A slide's piston rod must push its end plate with 79 N, pull it with 59 N and take half of a 0.05 J blow when the stop screws are backed off, yet leave the plate free to shift 0.2 mm sideways. From the plate's front face, which must stay clear for tooling, the slot is 13.6 mm wide to a depth of 3.5 and 7.6 mm wide from there to the back at 8; it is open at the bottom, so the piece can drop in. The 6 mm rod follows behind with an M4 thread in its end, inside a 14 mm hole where a circlip begins at 11.8 mm. Indoor use; 3,000 a year.

A spool answers all of this: two flanges trap the plate's 4.5 mm web, and the neck between them is free sideways. It is turned from free-cutting steel and nickel plated, since it rubs on the plate at each reversal.

The neck is 7 mm across, 0.3 mm clear on each side. It is 4.65 mm long, so the end play is 0.15 mm before coatings, which keeps the knock at each reversal small.

The front flange is 13 mm across and 3 thick, and lies just under the plate's face. The rear flange is 10.5 mm. When pushing, the upper half of its contact alone gives 15.8 mm², so 5 MPa on the plate, with the blow still to be tested. It ends 11.1 mm back, short of the circlip.

A countersunk M4 screw runs through the middle into the rod. Its head sinks into the front flange, where a cylindrical head would need a longer piece. The flange edges are chamfered to enter the slot.

CAD program (CadQuery, mm):

```python
"""Floating joint. Its front face lies on z = 0, about 0.4 mm behind the plate's front face, and z runs back toward the rod."""

import cadquery as cq

LEAD = 0.3
M4_CLEAR = 4.3
PLATE_T = 8
POCKET_DEPTH = 3.5
JOINT_D, JOINT_NECK_D, JOINT_COLLAR_D, JOINT_FLANGE = 13, 7, 10.5, 3
JOINT_FLOAT = 0.15  # end play; the coats leave 0.1 of it
JOINT_NECK_L = PLATE_T - POCKET_DEPTH + JOINT_FLOAT
JOINT_CSK_D = 9.6

joint = (
    cq.Workplane("XY")
    .circle(JOINT_D / 2)
    .extrude(JOINT_FLANGE)
    .faces(">Z")
    .workplane()
    .circle(JOINT_NECK_D / 2)
    .extrude(JOINT_NECK_L)
    .faces(">Z")
    .workplane()
    .circle(JOINT_COLLAR_D / 2)
    .extrude(JOINT_FLANGE)
)
joint = (
    joint.edges("%CIRCLE")
    .filter(lambda e: e.radius() > JOINT_NECK_D / 2 + 0.01)
    .chamfer(LEAD)
)
joint = joint.faces("<Z").workplane().cskHole(M4_CLEAR, JOINT_CSK_D, 90)

result = joint
```
